Goods in a hospital robot stand in a welded box, and this piece is its bottom. From the robot's centre line, the side walls of 0.8 mm sheet have their inner faces at 126.2 mm and start 16 mm above the floor's underside. The box is 350.2 mm long from its front edge to the inner face of the back sheet. It rests on two cross rails with 277 mm between them, and slides in between frame uprights that stand 129 mm from the centre line, with weld beads in the corners where the rails meet them. The load is 200 N, spread out. Spilt liquids and disinfectant are wiped out by hand. Yearly need: 300.

Wiping decides the shape: there should be no seam in the two long bottom corners. So both long edges are bent up with an inner radius of 4.5 mm, and the welds to the walls move up to 16 mm, where a cloth reaches them. The inner faces end flush with the walls. On the outside the rounded corners also pass over the frame's weld beads, and 1.3 mm stays free on each side.

Stainless 304 bears disinfectant and welds to the walls. The sheet is 1.5 mm thick. As a plain flat plate it would sag about 4 mm between the rails under 200 N. The upturned edges, with 10 mm of straight leg, make it a shallow channel many times stiffer along its length. It is laser cut and takes two bends.

The model, in build123d:

```python
"""Liner floor, drawn where it sits in the robot: x = 0 is the centre line and z = 0 the ground. Its underside lies at z = 308, its front edge at y = -203."""

import math
from build123d import *

TUBE = 20
FRAME_X = 139
LINER_T = 0.8
LINER_LOW = 308
LINER_FRONT = -203
LINER_BACK = 148
LINER_ROOM = 2
LINER_X = FRAME_X - TUBE / 2 - LINER_ROOM - LINER_T
BEARING_T = 1.5
COVE = 4.5
COVE_LEG = 10
CARGO_Z = LINER_LOW + BEARING_T
UP = (0, 0, 1)
STANDING = (Align.CENTER, Align.CENTER, Align.MIN)
SIDES = (-1, 1)


def sin(angle):
    return math.sin(math.radians(angle))


def cos(angle):
    return math.cos(math.radians(angle))


def flange(root, out, up, width, leg, t, angle=90, radius=None):
    """A bend and its straight leg. It starts at root, on the sheet's inner face, heads out and turns toward up."""
    r = radius or t
    spot = lambda reach, turn: Vector(reach * sin(turn), r - reach * cos(turn))
    run = Vector(cos(angle), sin(angle)) * leg
    with BuildPart(mode=Mode.PRIVATE) as bent:
        with BuildSketch(Plane(root, out, Vector(out).cross(Vector(up)))):
            with BuildLine():
                for reach in (r, r + t):
                    ThreePointArc(spot(reach, 0), spot(reach, angle / 2), spot(reach, angle))
                Polyline(spot(r, angle), spot(r, angle) + run, spot(r + t, angle) + run, spot(r + t, angle))
                Line(spot(r, 0), spot(r + t, 0))
            make_face()
        extrude(amount=width / 2, both=True)
    return bent.part


length = LINER_BACK - LINER_T - LINER_FRONT
with BuildPart() as floor:
    with Locations((0, LINER_FRONT + length / 2, LINER_LOW)):
        Box(2 * (LINER_X - COVE), length, BEARING_T, align=STANDING)
    for s in SIDES:
        add(flange((s * (LINER_X - COVE), LINER_FRONT + length / 2, CARGO_Z), (s, 0, 0), UP, length, COVE_LEG, BEARING_T, radius=COVE))

result = floor.part
```
